Two 40 mm pivot pins in a glass lifter's boom have a head at one end and need something at the other to stop them working out; that makes 120 pieces a year. The pin ends flush with the outer face of a plate, in a 40 mm bore whose edge is opened to 41 mm. An M8 thread, 16 mm deep, is ready in the middle of the pin. Turning loads are taken at the head, so only about 0.5 kN acts along the pin when the machine stands on a slope. At one of the two places a moving cable chain passes 15 mm from the plate, and nothing may snag it. The joint gets rain and dust.

A disc larger than the bore does the job. At 52 mm diameter it overlaps the plate by 5.5 mm all round beyond the opened edge, ample for 0.5 kN.

It is 7 mm thick, so a countersunk M8 screw sinks in fully and still leaves a short straight hole below its head. Nothing then stands above the disc, and 8 mm stays free to the chain. A 20 mm screw reaches 13 mm into the pin's thread. The outer rim has a 1.5 mm chamfer, so a hose or sleeve slides over it.

The cap is turned from S355 bar, with disc, chamfer and countersink made in one clamping. Zinc plating suits a small part that is unscrewed for service, since paint would chip under the screw.

CAD program (build123d, mm):

```python
"""Boom pin cap."""

import math
from build123d import *

CLEAR = {3: 3.4, 4: 4.5, 5: 5.5, 6: 6.6, 8: 9, 10: 11, 12: 13.5}
CAP_T = 7
ARC = "arc"


def face(*corners):
    """A flat face through corners (u, v), rounded corners (u, v, radius) and arcs (u, v, ARC) from one neighbour to the other."""
    spots, ends, edges = [Vector(*c[:2]) for c in corners], [], []
    for k, c in enumerate(corners):
        before, here, after = spots[k - 1], spots[k], spots[(k + 1) % len(spots)]
        r = c[2] if len(c) > 2 else 0
        if r is ARC:
            ends.append((before, here, after))
        elif r:
            back, on = (before - here).normalized(), (after - here).normalized()
            half = math.radians(back.get_angle(on)) / 2
            ends.append((here + back * (r / math.tan(half)), here + (back + on).normalized() * (r / math.sin(half) - r), here + on * (r / math.tan(half))))
        else:
            ends.append((here, None, here))
    for (a, middle, b), following in zip(ends, ends[1:] + ends[:1]):
        if middle is not None:
            edges.append(Edge.make_three_point_arc(a, middle, b))
        if (following[0] - b).length > 1e-6:
            edges.append(Edge.make_line(b, following[0]))
    flat = Face(Wire(edges))
    return flat if flat.normal_at().Z > 0 else -flat


def half_section(*corners):
    """Corners (radius, z) of a turned shape."""
    return Plane.XZ * face(*corners)


def aim(spot, way):
    """A place whose z points that way."""
    return Plane(origin=spot, z_dir=way).location


def countersunk(d, spot, way, through, sunk=0):
    """A hole for an ISO 10642 screw."""
    rim = 1.12 * d + sunk
    cut = half_section((0, 0), (rim, 0), (CLEAR[d] / 2, rim - CLEAR[d] / 2), (CLEAR[d] / 2, through), (0, through))
    revolve(aim(spot, way) * cut, Axis(spot, way), mode=Mode.SUBTRACT)


d = 52

with BuildPart() as p:
    revolve(half_section((0, 0), (d / 2, 0), (d / 2, CAP_T - 1.5), (d / 2 - 1.5, CAP_T), (0, CAP_T)))
    countersunk(8, (0, 0, CAP_T), (0, 0, -1), CAP_T)

result = p.part
```
